- Small air piston that pushes a control valve's spool across; one at each end, 6,000 a year in all.
- Works in a moulded plastic bore, 20 mm across and 12.5 deep, closed at the outer end. The valve block's flat face closes the inner end, but for a slot in the moulding's end face, 1.5 wide and 1 deep, that vents the back of the piston to the open air.
- Fixed for good to the spool's tip, which is knurled, 5.08 across and 4 long. The spool is 11.9 across and leaves the block through a bore with a 12.8 mouth, so the piston goes on after the spool is in.
- Travel 4.5, ended by the piston landing on the block's face.
- Air up to 8 bar on the outer side: 251 N. Dry or lightly greased, indoors and damp.

Landing on metal at every shift and sliding in plastic both suit acetal. The part is turned from bar: a mould would have to split across the seal groove and leave flash where the ring sits.

It is 7 mm long. With 4.5 mm of travel that uses 11.5 of the 12.5 mm available. The 19.7 mm outside keeps the piston itself off the bore, and one groove with a 17.4 mm root holds a 17 × 1.5 O-ring at about 13% squeeze.

The socket is 5 mm across, so the 5.08 mm knurl bites, and 4.5 mm deep, so the spool's shoulder seats before the tip bottoms. At 8 bar the piston lands on about 175 mm² of the block's face, only 1.4 MPa.

CAD program (OpenSCAD, mm):

```openscad
// Pilot piston.

$fn = 96;

eps = 0.01;

TIP_D = 5;
TIP_L = 4;
PILOT_BORE = 20;
PILOT_PISTON_L = 7;
PILOT_GROOVE = [17.4, 2.5, 2];  // root diameter, z, width

module ring(bore, outside, length, z = 0) {
    translate([0, 0, z])
        difference() {
            cylinder(d = outside, h = length);
            translate([0, 0, -eps])
                cylinder(d = bore, h = length + 2 * eps);
        }
}

module groove(root, z, width) {
    ring(root, root + 12, width, z);
}

difference() {
    cylinder(d = PILOT_BORE - 0.3, h = PILOT_PISTON_L);
    groove(PILOT_GROOVE[0], PILOT_GROOVE[1], PILOT_GROOVE[2]);

    // Pilot socket
    translate([0, 0, -eps])
        cylinder(d = TIP_D, h = TIP_L + 0.5 + eps);
}
```
